Four air lines come down through a robot tool's plate, and each must feed four stations. You're designing the part under the plate that splits them. Datum: tool axis, z = 0 on the plate's underside.

The lines arrive through 4 mm holes at (−27.6, ±23.1) and (−33.8, ±12.3), and each joint is sealed by a 5 × 1.5 O-ring. The plate offers M6 threads at (±22, 0), each with a seat for a 9 mm centring sleeve. The tubes are 4 mm, on M5 fittings, and leave toward both ends in x, two of each line's four to each end. The two inner lines drive slides. Each of their eight outlets carries its own throttle, which a fitter must reach from below.

Moving blocks pass on both sides, so keep the body within x −42 to 31 and y ±30. Pressure is 6 bar. Four a year.

Straight drillings make this cheap: a 6061-T6 block, 70 × 58 × 14, with four parallel galleries, 4.2 mm across, drilled along x at mid-thickness. Each lies directly under its inlet, so a 3 mm drilling from the top face joins them. Seats 8 across and 1.2 deep take the O-rings.

The outer galleries feed two fittings in the end faces and two in the underside. The inner ones are plugged at the ends and open into eight M5 ports below, where the throttles can be turned with a screwdriver. These sit in two rows at each end, 10 and 29 mm in.

The thinnest wall, beside an outer O-ring seat, is about 1.9 mm, ample for 0.6 N/mm².

Two M6 screws, sunk 7, hold the block, and the 9 mm sleeves keep inlets and plate holes in line. Milled, drilled and anodised.

The model, in FreeCAD:

```python
"""Manifold. Each line comes down one inlet into a gallery with four outlets, one for each station; z = 0 on the plate."""

import FreeCAD as App
import Part
from FreeCAD import Vector
from math import cos, radians, sin

UP = Vector(0, 0, 1)
DOWN = Vector(0, 0, -1)
TAP_DRILL = {2.5: 2.05, 3: 2.5, 4: 3.3, 5: 4.2, 6: 5, 8: 6.8, 10: 8.5, 16: 14.5}
CLEARANCE = {2.5: 2.9, 3: 3.4, 4: 4.5, 6: 6.6, 8: 9}
COUNTERBORE = {2.5: 4.8, 3: 6, 4: 8, 6: 11, 8: 15}
SEAL_SEAT_D = 8
SEAL_SEAT_DEPTH = 1.2
PORT, PORT_DEPTH = 5, 6  # M5 x 0.8 air ports for push-in fittings
AIR_ANGLES = (80, 100, 140, 160)
AIR_R = 36
MANIFOLD_ENDS = (-40, 30)
MANIFOLD_W = 58
MANIFOLD_T = 14
MANIFOLD_EDGE = 1.5
MANIFOLD_SINK = 7
MANIFOLD_TURN, MANIFOLD_SCREWS, GALLERY_Z, INLET_D = 300, [(-22, 0), (22, 0)], -MANIFOLD_T / 2, 3
HUB_SLEEVE_D = 9
HUB_SLEEVE_SEAT = 2.1
OUTLET_SETBACK, OUTLET_THREAD = (10, 29), 5.5


def polar(r, angle):
    return (r * cos(radians(angle)), r * sin(radians(angle)))


def turned(point, angle):
    c, s = cos(radians(angle)), sin(radians(angle))
    return (c * point[0] - s * point[1], s * point[0] + c * point[1])


AIR_WAYS = [polar(AIR_R, a) for a in AIR_ANGLES]
INLETS = [turned(p, -MANIFOLD_TURN) for p in AIR_WAYS]


def on_z(points, z):
    return [Vector(x, y, z) for x, y in points]


def on_x(points, x):
    return [Vector(x, y, z) for y, z in points]


def drill(body, points, way, d, depth):
    return body.cut([Part.makeCylinder(d / 2, depth, p, way) for p in points])


def tap(body, points, way, size, depth, pilot):
    body = drill(body, points, way, size, depth)
    return drill(body, points, way, TAP_DRILL[size], pilot)


def counterbore(body, points, way, size, sink, through):
    body = drill(body, points, way, COUNTERBORE[size], sink)
    return drill(body, points, way, CLEARANCE[size], through)


def prism(corners, z, length):
    points = on_z(corners, z)
    return Part.Face(Part.makePolygon(points + points[:1])).extrude(Vector(0, 0, length))


def chamfered(x0, x1, y0, y1, c):
    return [(x0 + c, y0), (x1 - c, y0), (x1, y0 + c), (x1, y1 - c), (x1 - c, y1), (x0 + c, y1), (x0, y1 - c), (x0, y0 + c)]


HUB_CORNERS = chamfered(*MANIFOLD_ENDS, -MANIFOLD_W / 2, MANIFOLD_W / 2, MANIFOLD_EDGE)
GALLERIES = [(y, GALLERY_Z) for _, y in INLETS]
JAW_GALLERIES, SLIDE_GALLERIES = GALLERIES[::3], GALLERIES[1:3]
HUB_ENDS = list(zip((-1, 1), MANIFOLD_ENDS))
ELBOW_OUTLETS = [(end - way * OUTLET_SETBACK[0], y) for way, end in HUB_ENDS for y, _ in JAW_GALLERIES]
THROTTLE_OUTLETS = [(end - way * back, y)
                    for way, end in HUB_ENDS for back in OUTLET_SETBACK for y, _ in SLIDE_GALLERIES]
OUTLETS = ELBOW_OUTLETS + THROTTLE_OUTLETS

manifold = prism(HUB_CORNERS, -MANIFOLD_T, MANIFOLD_T)
manifold = drill(manifold, on_z(INLETS, 0), DOWN, INLET_D, -GALLERY_Z)
manifold = drill(manifold, on_z(INLETS, 0), DOWN, SEAL_SEAT_D, SEAL_SEAT_DEPTH)
for way, end in HUB_ENDS:
    manifold = drill(manifold, on_x(GALLERIES, end), Vector(-way, 0, 0), PORT, PORT_DEPTH)
manifold = drill(manifold, on_x(GALLERIES, MANIFOLD_ENDS[0]), Vector(1, 0, 0),
                 TAP_DRILL[PORT], MANIFOLD_ENDS[1] - MANIFOLD_ENDS[0])
manifold = tap(manifold, on_z(OUTLETS, -MANIFOLD_T), UP, PORT, OUTLET_THREAD, MANIFOLD_T + GALLERY_Z)
manifold = counterbore(manifold, on_z(MANIFOLD_SCREWS, -MANIFOLD_T), UP, 6, MANIFOLD_SINK, MANIFOLD_T)
manifold = drill(manifold, on_z(MANIFOLD_SCREWS, 0), DOWN, HUB_SLEEVE_D, HUB_SLEEVE_SEAT)

result = manifold
Part.show(result)
```
